Between the steel adapter on a robot's tool flange, flat over 166 mm diameter, and the aluminium foot of its welding gun, 100 × 143 mm, there must be no path for weld current. From the common centre, four M10 screws pass at (±28, ±28) and two 10 mm dowels at (0, ±42). In the foot, laminate bushes insulate the screws with their heads, in 14 mm holes, and the dowels, in 16 mm holes. Where the plate lies, the adapter's face also has four 18 mm screw recesses and a 10 mm dowel hole, and the foot's face has six 13.5 mm screw recesses. The four M10 screws clamp the joint with 15 kN each, and the gun must not tilt or work loose as the robot swings it, in oil and dripping water, on 300 robots a year.

The joint needs a hard, flat insulator that doesn't creep, because any loss of thickness loosens the screws. Phenolic laminate sheet of 4 mm comes flat to size and needs only its outline and holes milled. Rubber or a soft plastic would let the gun tilt.

The plate is 100 × 140 mm with 3 mm corners, so it supports nearly the whole foot. Less its own holes it has about 13,400 mm², of which the recesses and holes in the metal faces leave about 12,300 mm² to bear on the adapter and 12,100 mm² on the foot. Four screws press 60,000 N on that, or at most 5.0 MPa, which is low for this material.

All six holes are 11 mm. They clear screws and dowels by 0.5 mm all round, so the plate only separates the two faces and doesn't locate anything. With equal holes, one drill size does the job, and the plate can go in either way round.

CAD program (build123d, mm):

```python
"""Insulating plate."""

from math import atan2, degrees, radians, tan
from typing import NamedTuple
from build123d import *

PIPE = 9.728
PITCH = {2.5: 0.45, 3: 0.5, 4: 0.7, 5: 0.8, 6: 1, 8: 1.25, PIPE: 0.907, 10: 1.5, 12: 1.75, 16: 2, 20: 2.5}
CLEAR = {2.5: 2.9, 3: 3.4, 4: 4.5, 5: 5.5, 6: 6.6, 8: 9, 10: 11, 12: 13.5, 16: 17.5}
POINT = 140  # drill point
LEAD_IN = 0.8
PLAY = 0.04
DOWEL_FLOAT = 2  # of a dowel along its slot
SPARE = 9  # half the height that a facing cut clears


class Holes(NamedTuple):
    """Like holes in one face, whose z points out of the metal. kind: drill, tap, ream or flat."""
    face: Plane
    spots: list
    d: float
    depth: float
    kind: str = "drill"
    fine: float = 0

    @property
    def pitch(self):
        return self.fine or PITCH.get(self.d, 0)

    @property
    def drill_d(self):
        return {"tap": round(self.d - self.pitch + 0.01, 1), "ream": self.d - (0.2 if self.d <= 13 else 0.5)}.get(self.kind, self.d)

    @property
    def drill_depth(self):
        return self.depth + {"tap": 3 * self.pitch, "ream": 2}.get(self.kind, 0)

    @property
    def places(self):
        return [self.face.location * Pos(*spot) for spot in self.spots]


class Bore(NamedTuple):
    """A stepped bore into a face: (diameter, depth) from the mouth inward, each mouth with a lead-in."""
    face: Plane
    steps: list


class DowelSlot(NamedTuple):
    """A blind slot that points at the pilot in the middle of its face: the pilot centres, and a dowel of diameter d only clocks."""
    face: Plane
    spot: tuple
    d: float
    depth: float

    @property
    def mouth(self):
        with BuildSketch(self.face) as slot:
            with Locations(self.spot):
                SlotCenterToCenter(DOWEL_FLOAT, self.d + PLAY, rotation=degrees(atan2(self.spot[1], self.spot[0])))
        return slot.sketch.face()


class Facing(NamedTuple):
    """All metal above the face, out to this diameter, is milled away."""
    face: Plane
    d: float


def facing(way, at, x=0, y=0):
    """The plane that looks along an axis ("+Z", "-Y" ...) and cuts it at that place; x, y shift it in itself."""
    normal = Vector(*[float(way[0] + "1") * (way[1] == axis) for axis in "XYZ"])
    plane = Plane(normal * (at if way[0] == "+" else -at), x_dir=(0, 1, 0) if way[1] == "X" else (1, 0, 0), z_dir=normal)
    return Plane(plane.from_local_coords((x, y, 0)), x_dir=plane.x_dir, z_dir=normal)


def grid(width, height, x=0, y=0):
    return [(x + i * width / 2, y + j * height / 2) for i in (-1, 1) for j in (-1, 1)]


def outline(points, plane=Plane.XY):
    """A sketch through corners (x, y) or (x, y, radius)."""
    with BuildSketch(plane) as sketch:
        with BuildLine():
            Polyline(*[p[:2] for p in points], close=True)
        make_face()
        for x, y, radius in (p for p in points if len(p) == 3):
            fillet(sketch.vertices().sort_by_distance((x, y, 0))[0], radius)
    return sketch.sketch


def section(points):
    """Half section (radius, height) of a round piece about Z."""
    return outline(points, Plane.XZ)


def round_body(points, plane=Plane.XY):
    """A solid of revolution about the plane's z."""
    with BuildPart() as body:
        revolve(section(points), axis=Axis.Z)
    return plane.location * body.part


def band(inner, outer, low, high):
    return [(inner / 2, low), (outer / 2, low), (outer / 2, high), (inner / 2, high)]


def cutters(feature):
    """What a group of holes, a bore, a slot or a facing takes out of a piece."""
    if isinstance(feature, DowelSlot):
        return [Solid.extrude(feature.mouth, -feature.face.z_dir * feature.depth)]
    if isinstance(feature, Facing):
        return [round_body(band(0, feature.d, 0, 2 * SPARE), feature.face)]
    if isinstance(feature, Bore):
        points, top = [(0, 0)], 0
        for d, depth in feature.steps:
            points += [(d / 2 + LEAD_IN, -top), (d / 2, -top - LEAD_IN), (d / 2, -depth)]
            top = depth
        return [round_body([*points, (0, -top)], feature.face)]
    r, core, end = feature.d / 2, feature.drill_d / 2, feature.drill_depth
    step = [(core, -feature.depth), (core, -end)] if core < r else []
    tip = end + (0 if feature.kind == "flat" else core / tan(radians(POINT / 2)))
    tool = round_body([(0, 0), (r, 0), (r, -feature.depth), *step, (0, -tip)])
    return [place * tool for place in feature.places]


def machine(*features):
    """Cuts the features into the part that is being built."""
    for feature in features:
        add(cutters(feature), mode=Mode.SUBTRACT)


INSULATION = 4
GUN_HALF = 56
CHEEK_T = 14
PLATE_HIGH = 50
BASE_SPOTS = grid(56, 56)
BASE_DOWELS = [(0, -42), (0, 42)]


def bracket_outline():
    return [(i * PLATE_HIGH, j * (GUN_HALF + CHEEK_T), 3) for i, j in ((-1, -1), (1, -1), (1, 1), (-1, 1))]


def make_flat_piece(corners, t, *features):
    """A plate from z = 0 up, with any holes."""
    with BuildPart() as plate:
        extrude(outline(corners), t, dir=(0, 0, 1))
        machine(*features)
    return plate.part


INSULATION_HOLES = Holes(facing("+Z", INSULATION), BASE_SPOTS + BASE_DOWELS, CLEAR[10], INSULATION + 1)

result = make_flat_piece(bracket_outline(), INSULATION, INSULATION_HOLES)
```
